The coil of a 24 V solenoid valve needs a former for 565 turns of 0.53 mm copper wire within 35.5 mm diameter, which also holds the coil's two terminals. Heights start at the floor of a U-shaped steel yoke, whose legs are 38 mm apart with 2.5 mm inside bends: a steel plate closes it at 37.5 mm, a collar, 23.9 mm at the floor and narrowed to 23.5 mm from 0.6 mm up, stands on the axis up to 7 mm, a 21.45 mm tube continues above, and a 10 mm wide notch passes the rear leg from 31 mm up and the plate from 16.8 mm behind the axis. The terminals, 0.6 mm thick and 5 mm apart, push up with 2 mm wide barbed tangs 21 mm behind the axis, and the wire's start must reach them clear of the layers. Resin is later moulded round the coil on a pin withdrawn downwards through the bore; the coil may reach 106 °C, and 3,000 are made a year.

PBT-GF30 insulates, stays stiff at 106 °C and can be injection moulded with the terminals' slots in place.

The bore follows what stands inside it: 24 mm at the foot for the collar, then, above a step at 7.7 mm, 22.3 mm narrowing to 21.8 mm at the top. It widens downwards all the way, so the resin mould's pin can be withdrawn. The barrel steps too, from 26.2 to 24 mm at 8.8 mm height. This gives the wire more room above the collar and keeps the wall about 1 mm.

The cheeks are 36 mm across, just over the winding. The lower one is rounded to a 3 mm radius front and rear to clear the yoke's bends.

A tongue 9.6 mm wide fits the 10 mm notch and keys the bobbin to the iron. It reaches 23 mm back and has two slots of 0.6 × 2 mm for the tangs. Under the upper cheek, a groove 1.2 mm wide and 1 mm deep leads the wire's start out above the layers.

The model, in CadQuery:

```python
"""Bobbin."""

from math import radians, tan
import cadquery as cq

COLLAR_D = 24
DRAFT = 1
CASE_Z = 88.5
CASE_TOP_Z = 137.5
PLATE_T = 0.5
SKIN = 1.5  # resin under and over the iron
YOKE_T = 4
YOKE_INSIDE = 38
YOKE_BEND_R = 2.5
NOTCH_W = 10
NOTCH_PLAY = 0.4
BOBBIN_BORE, BOBBIN_D, CHEEK_D, CHEEK_T, CHEEK_TAPER, CHEEK_R = 21.8, 24, 36, 1.7, 0.2, 0.5
FOOT_D, FOOT_DEPTH, FOOT_H = 26.2, 7.7, 8.8  # the bobbin steps out over the collar, by two layers of wire
TONGUE_W, TONGUE_T, TONGUE_ROOT_Y, TONGUE_Y = NOTCH_W - NOTCH_PLAY, 3, 17, 23  # it keys the bobbin to the yoke
WIRE_SLOT_W, WIRE_SLOT_H = 1.2, 1  # the wire's start leaves through the upper cheek, clear of the layers
TERMINAL_T = 0.6
TERMINAL_PITCH = 5
TANG_Y = 21
TANG_W = 2
PLATE_Z = CASE_TOP_Z - PLATE_T
YOKE_Z, YOKE_TOP_Z = CASE_Z + SKIN, PLATE_Z - SKIN
BOBBIN_Z, FLUX_Z = YOKE_Z + YOKE_T, YOKE_TOP_Z - YOKE_T
BOBBIN_L = FLUX_Z - BOBBIN_Z
TONGUE_Z = FLUX_Z - CHEEK_T + CHEEK_TAPER  # its underside
MOULD_TAPER = 2 * tan(radians(DRAFT))  # of a moulded round's diameter
STANDING = (True, True, False)


def section(points):
    """Half section of a round piece, from (diameter, height) points; a third number rounds that corner."""
    outline = [(d / 2, z) for d, z, *_ in points]
    sketch = cq.Sketch().polygon(outline + outline[:1])
    for d, z, radius in [point for point in points if len(point) == 3]:
        sketch = sketch.vertices(cq.selectors.NearestToPointSelector((d / 2, z, 0))).fillet(radius).reset()
    return sketch


def barrel():
    """The face that the wire is wound on, from the lower cheek to the upper."""
    return [(d, z, CHEEK_R) for d, z in ((FOOT_D, CHEEK_T), (FOOT_D, FOOT_H), (BOBBIN_D, FOOT_H), (BOBBIN_D, BOBBIN_L - CHEEK_T))]


def bobbin_bore():
    """From the top down: it widens all the way, so that one pin fills it when the case is moulded."""
    return [(BOBBIN_BORE, BOBBIN_L), (BOBBIN_BORE + MOULD_TAPER / 2 * (BOBBIN_L - FOOT_DEPTH), FOOT_DEPTH), (COLLAR_D - MOULD_TAPER / 2 * FOOT_DEPTH, FOOT_DEPTH), (COLLAR_D, 0)]


tongue = TONGUE_Z - BOBBIN_Z
bobbin = (
    cq.Workplane("XZ")
    .placeSketch(section([(CHEEK_D, 0), (CHEEK_D, CHEEK_T - CHEEK_TAPER), *barrel(), (CHEEK_D, tongue), (CHEEK_D, BOBBIN_L), *bobbin_bore()]))
    .revolve(360, (0, 0, 0), (0, 1, 0))
)

# the lower cheek clears the yoke's bends
yoke_space = (
    cq.Workplane("XY")
    .box(2 * CHEEK_D, YOKE_INSIDE, 2 * BOBBIN_L, centered=STANDING)
    .edges("|X")
    .fillet(YOKE_BEND_R + CHEEK_R)
)
bobbin = bobbin.intersect(yoke_space)

# Tongue with a slot for each terminal, and the slot for the wire's start
bobbin = bobbin.union(
    cq.Workplane("XY", origin=(0, TONGUE_ROOT_Y, tongue))
    .box(TONGUE_W, TONGUE_Y - TONGUE_ROOT_Y, TONGUE_T, centered=(True, False, False))
)
bobbin = bobbin.cut(
    cq.Workplane("XY", origin=(0, TANG_Y, tongue))
    .pushPoints([(-TERMINAL_PITCH / 2, 0), (TERMINAL_PITCH / 2, 0)])
    .rect(TERMINAL_T, TANG_W)
    .extrude(TONGUE_T)
)
bobbin = bobbin.cut(
    cq.Workplane("XZ", origin=(0, TONGUE_Y, BOBBIN_L - CHEEK_T))
    .rect(WIRE_SLOT_W, 2 * WIRE_SLOT_H)
    .extrude(TONGUE_Y - BOBBIN_D / 2 - CHEEK_R, taper=DRAFT / 2)
)

result = bobbin
```
